We need the piece that joins a drone's landing leg to its folding pivot. All heights are from the pivot, along the leg.

Above is a fixed bracket 12 mm thick. It has a 4.05 mm pivot hole, stop facets 10 mm below the pivot, and two 4.2 mm lock holes 15 mm from it, one above it in line with the splayed leg and one in line with the leg folded plumb. The pivot screw has a 4 mm shoulder, 25 mm long; the lock is an M4 x 25 thumb screw. Below is a carbon tube of 20 mm outside diameter, +0/-0.1, with a 1 mm wall. Its end is 14 mm below the pivot, and it has a 3.1 mm cross hole 9.5 mm further down, to set its angle.

The leg is 270 mm long and splays 25 degrees. Landings push up with 85 N, sometimes at the skid's end, 120 mm fore or aft, which also twists the tube. The tube must be replaceable. Quantity is 300 a year, for outdoor use.

The twist decides the grip: 85 N x sin 25° x 120 mm = 4.3 N m. A screw in the tube's cross hole would crush a 1 mm carbon wall under that, so it only sets the angle, and a pinch clamp carries the load.

The bore is 20.02 mm and 24 mm deep, close enough that the clamp's travel isn't spent on play. An M3 screw at 1.3 N m pulls about 2.2 kN across a 1.5 mm slit. With friction at 0.2 that gives up to 0.2 x 2 x 2,200 N x 10 mm = 8.8 N m. The barrel's own stiffness takes some of it, so the grip needs a test.

Above the barrel, two 6.4 mm ears leave a 12.2 mm gap for the bracket and measure 25 mm over all, to suit the shoulder screw. The fork's flat floor meets the stop facets. One ear is tapped M4 for the lock and the other is clear. I mill it from 6061-T6 bar and ream the pivot holes in line.

The part in OpenSCAD (millimetres):

```openscad
// Leg socket.

$fn = 96;

CLEAR = [[2, 2.4], [2.5, 2.9], [3, 3.4], [4, 4.2]];
LEAD_IN = 0.5;
EDGE = 0.3;
CORNER = 3.2;  // inside corners, for a 6 mm cutter
SLIT = 1.5;  // stays open with the pinch screw tight, at 1.3 N m
SAW_D = 32;
KEY_IN = 9.5;
PIVOT_D = 4;
TUBE_PLAY = 0.02;  // the clamps' bores are H7; the tubes are bought ground to +0, -0.1
LEG_TUBE = [20, 18, 245];
LEG_TUBE_START = 14;
BRACKET_T = 12;
BRACKET_NOSE = 10;
LEG_LOCK = 15;  // above the pivot
FORK_W = 25;
FORK_EAR = 14;
FORK_GAP = BRACKET_T + 0.2;
FORK_END = -38;
FORK_LUG = 19.5;
FORK_LUG_W = 10;
FORK_LUG_START = -24;
FORK_SCREW = [-15.7, -32];
FORK_SAW = [-24, -30];

// Directions to drill in, as rotations of +z
UP = [0, 0, 0];
TO_BACK = [-90, 0, 0];  // +y
TO_FRONT = [90, 0, 0];  // -y

eps = 0.01;


// A hole from place along way.
module drill(place, way, diameter, depth, lead_in = 0) {
    translate(place) rotate(way) {
        translate([0, 0, -eps]) cylinder(d = diameter, h = depth + eps);
        if (lead_in > 0)
            translate([0, 0, -eps])
                cylinder(r1 = diameter / 2 + lead_in + eps, r2 = diameter / 2, h = lead_in + eps);
    }
}

// Extrudes an XZ profile to both sides of y = 0.
module across(width) {
    rotate([90, 0, 0]) linear_extrude(width, center = true) children();
}

// A clamp's slit: the saw runs in from way_out and stops at centre.
module saw_cut(centre, way_out) {
    across(SLIT) hull() {
        translate(centre) circle(d = SAW_D);
        translate(centre + way_out * SAW_D) circle(d = SAW_D);
    }
}

module barrel() {
    difference() {
        translate([0, 0, FORK_END])
            linear_extrude(-FORK_END - BRACKET_NOSE)
                offset(r = -CORNER) offset(delta = CORNER) {
                    circle(FORK_W / 2 - 0.2);
                    square([FORK_EAR, FORK_W], center = true);
                    translate([-FORK_LUG, -FORK_LUG_W / 2]) square([FORK_LUG, FORK_LUG_W]);
                }
        // the lug runs out into the barrel
        across(2 * FORK_LUG_W)
            polygon([
                [-FORK_W / 2, -BRACKET_NOSE],
                [-FORK_W / 2, -BRACKET_NOSE + 1],
                [-FORK_LUG - 1, -BRACKET_NOSE + 1],
                [-FORK_LUG - 1, FORK_LUG_START],
                [-FORK_LUG, FORK_LUG_START]
            ]);
    }
}

module ears() {
    difference() {
        across(FORK_W) {
            translate([0, LEG_LOCK]) circle(d = FORK_EAR);
            translate([-FORK_EAR / 2, -BRACKET_NOSE - eps])
                square([FORK_EAR, LEG_LOCK + BRACKET_NOSE + eps]);
        }
        translate([-FORK_W / 2, -FORK_GAP / 2, -BRACKET_NOSE - 2 * eps])
            cube([FORK_W, FORK_GAP, 2 * FORK_W]);
    }
}

difference() {
    union() {
        barrel();
        ears();
    }
    drill([0, 0, FORK_END], UP, LEG_TUBE[0] + TUBE_PLAY, -FORK_END - LEG_TUBE_START, LEAD_IN);
    drill([0, FORK_W / 2, 0], TO_FRONT, PIVOT_D, FORK_W + eps, EDGE);
    drill([0, 0, LEG_LOCK], TO_BACK, lookup(4, CLEAR), FORK_W);
    drill([0, 0, LEG_LOCK], TO_FRONT, 4, FORK_W);
    saw_cut(FORK_SAW, [0, -1]);
    drill([FORK_SCREW[0], 0, FORK_SCREW[1]], TO_BACK, lookup(3, CLEAR), FORK_W / 2);
    drill([FORK_SCREW[0], 0, FORK_SCREW[1]], TO_FRONT, 3, FORK_W / 2);
    drill([0, FORK_W / 2, -LEG_TUBE_START - KEY_IN], TO_FRONT, 3, FORK_W / 2);
}
```
